This member runs across the bed of a stone router and holds up the table, between two side walls whose inner faces stand 3320 mm apart. It is welded to both walls and rests on two stringers, each 160 mm wide, centred 580 mm either side of the middle, with their tops 280 mm above the floor. Bars 25 mm wide stand along its top at 440 mm and carry the table; thin drip pans are welded to its flanks. The worst load is a 10 kN slab resting at mid-span on this one member, which may sag 0.5 mm. Water and slurry run down it daily. The welded bed is stress-relieved in a furnace. 300 are needed a year; one in five only closes the drip tray at the rear, where it lies on a cross tie instead of the stringers.

The stringers and the table bars leave exactly 160 mm of height, so what I choose is width and wall. The longest span is the middle one, 1160 mm between stringers. Sawn rectangular tube of S235, 80 x 160 x 5, has I = 7.2·10⁶ mm⁴ with its rounded corners. Taken as simply supported, it sags 10,000·1160³/(48·210,000·7.2·10⁶) = 0.2 mm, at a stress of 32 MPa.

Standing the tube on its narrow side puts the steel where it resists the sag, and gives tall flat flanks to weld the pans to. The corners are rounded to 10 mm, which leaves a 60 mm flat on top, ample for a 25 mm bar and a weld on each side. The ends are cut square at 3320 mm, where the walls close them. An 8 mm hole through the front flank vents the tube: the walls seal it, and without a vent the air inside would reach three times its pressure in the furnace, at some 600 °C, and could bulge the flanks or burst a weld. The hole lies at mid-length, 25 mm above the underside; the pans, 55 mm up at that place, keep the water off it. The slab's bending stress at that height is 32·55/80 = 22 MPa, and even three times as much at the hole's edge, 66 MPa, is far below the 235 MPa at which the steel yields. It is painted with the bed after welding.

CAD program (CadQuery, mm):

```python
"""Cross bearer, along x, with its front toward -y. The origin is its centre, 360 mm above the floor."""

import cadquery as cq

BED_HALF = 1850
SIDE_T = 6
SPLASH_T = 4
SIDE_BEAM = (180, 100, 8)
WALL_IN = BED_HALF - SIDE_T - SIDE_BEAM[0] - SPLASH_T
BEARER = (80, 160, 5)
VENT, VENT_UP = 8, 25  # lets the heated air out in the furnace; its height above the underside, below the pans


def hollow_section(size, length):
    """Rectangular tube (EN 10219) along x, centred on the origin."""
    wide, high, wall = size
    outer = cq.Workplane("XY").box(length, wide, high).edges("|X").fillet(2 * wall)
    inner = (
        cq.Workplane("XY")
        .box(length, wide - 2 * wall, high - 2 * wall)
        .edges("|X")
        .fillet(wall)
    )
    return outer.cut(inner)


# through the front flank only
vent = (
    cq.Workplane("XZ", origin=(0, -BEARER[0] / 2, VENT_UP - BEARER[1] / 2))
    .circle(VENT / 2)
    .extrude(1.5 * BEARER[2], both=True)
)

result = hollow_section(BEARER, 2 * WALL_IN).cut(vent)
```
